- Presses a stack of optical sheets forward in a panel light, so that nothing rattles while the sheets grow and shrink with heat.
- It lies between a flat aluminium sheet and the housing. Pairs of ribs on the housing, each 1.1 mm wide at the tip and 14 mm long, 6 mm apart, end 2.15 mm from the sheet.
- Squeeze wanted: 25 to 40%, with the gap varying by 0.1 mm either way.
- At the tightest place a step in the sheet begins 8 mm from the pad's centre.
- It must stay in place while the housing is closed over it.
- Warm and dry, up to about 60 °C.
- 12 per light, 240,000 a year.

The gap of 2.15 mm and the squeeze settle the thickness. Foam of 3 mm is squeezed by 28%, and by 25 to 32% as the gap varies. Foam of 2.5 mm would reach only 14%.

The outline is a 15 mm square. The ribs' outer faces are 7.1 mm apart, so the pad reaches almost 4 mm past them on each side, and a pad stuck on slightly askew still works. Half its width, 7.5 mm, stays just clear of the step.

It is die cut from foam sheet with adhesive on one side and stuck to the aluminium before the housing closes. At 240,000 a year the cut must be simple: a square with 2 mm corners, the same for all twelve places, with no left or right. Narrow ribs sink into the foam locally, so the force stays gentle on the sheets while the pad is held against sliding.

CAD program (CadQuery, mm):

```python
"""Foam pad."""

import cadquery as cq

foam_w = 15
foam_t = 3

w = foam_w
h = foam_w
t = foam_t
r = 2

result = (
    cq.Workplane("XY")
    .rect(w, h)
    .extrude(t)
    .edges("|Z")
    .fillet(r)
)
```
